Field tools are changed at the lower end of a rover's upright spindle. This part connects the two.

- Datum: the washer under the spindle's lower bearing, measured downward.
- Spindle: 20 mm thick, ending at 23.5 mm, with a 6 mm key from 1.5 to 21.5 mm and an M6 thread in its end.
- The fixed bearing housing ends at 4 mm and has a 42 mm bore.
- Tools have a 34 mm bore, 25 mm deep, and four 5.5 mm holes on a 46 mm circle. Their screws come from below.
- Ground level is at 249 mm. There the tool may be pushed sideways with 150 N.
- Torque: 5.6 N m. Tool mass: 2 kg.
- Soil and rain reach it, and tools are swapped often.
- Five a year.

The tool's bore and screw circle call for a 34 mm pilot and a flange with four M5 threads. The pilot is 10 mm long and centres the tool. A groove at its foot lets the tool seat flat.

At the seat, 14 mm below the washer, the sideways push gives 150 × 235 = 35 N m. The tool tips about the flange's edge, which puts up to some 400 N on the farthest screw. The flange is therefore 8 mm thick, for 1.6 diameters of thread, and 60 mm wide.

Above it a 30 mm nose, 6 mm long, enters the housing's bore and keeps the flange 2 mm below the housing. The whole piece is 24 mm long, half a millimetre more than the shaft, so an end screw and washer clamp it firmly.

Pilot, flange face and bore are turned in one holding from 6061-T6. The keyway is broached, and the piece is anodised against the weather.

CAD program (CadQuery, mm):

```python
"""Tool flange, drawn upside down: z = 0 lies on the washer, and +z points down to the tool."""

import cadquery as cq

LEAD_IN = 0.5  # chamfer at the pilot's end
EDGE = 0.3
RELIEF = 1
SLIP = 0.04  # comes off a shaft or spigot that is pushed in by hand
KEYS = {15: (5, 3, 2.3), 20: (6, 3.5, 2.8)}  # DIN 6885, by shaft: width, depth in the shaft and in the hub
TOOL_BORE = 20
HUB_BOSS = 34
TOOL_NOSE, TOOL_NOSE_L, TOOL_D, TOOL_T, TOOL_L, TOOL_PCD, TOOL_SCREW = 30, 6, 60, 8, 24, 46, 5


def keyed_hub(bore, nose, nose_l, d, thick, long, pcd, screw):
    """Nose, flange and pilot, from z = 0 up; the keyway lies toward +x."""
    wide, _, deep = KEYS[bore]
    pilot = HUB_BOSS - SLIP
    keyway = cq.Workplane("XY").box(bore / 2 + deep, wide, long, centered=(False, True, False))
    return (
        cq.Workplane("XY")
        .circle(nose / 2).extrude(nose_l)
        .faces(">Z").workplane().circle(d / 2).extrude(thick)
        .faces(">Z").workplane().circle(pilot / 2 - EDGE).extrude(RELIEF)
        .faces(">Z").workplane().circle(pilot / 2).extrude(long - nose_l - thick - RELIEF)
        .faces(">Z").edges().chamfer(LEAD_IN)
        .faces(">Z").workplane().hole(bore)
        .edges(cq.selectors.RadiusNthSelector(0)).chamfer(EDGE)
        .cut(keyway)
        .faces(">Z").workplane().polarArray(pcd / 2, 45, 360, 4).hole(screw)
    )


TOOL_FLANGE = dict(bore=TOOL_BORE, nose=TOOL_NOSE, nose_l=TOOL_NOSE_L, d=TOOL_D, thick=TOOL_T, long=TOOL_L, pcd=TOOL_PCD, screw=TOOL_SCREW)

result = keyed_hub(**TOOL_FLANGE)
```
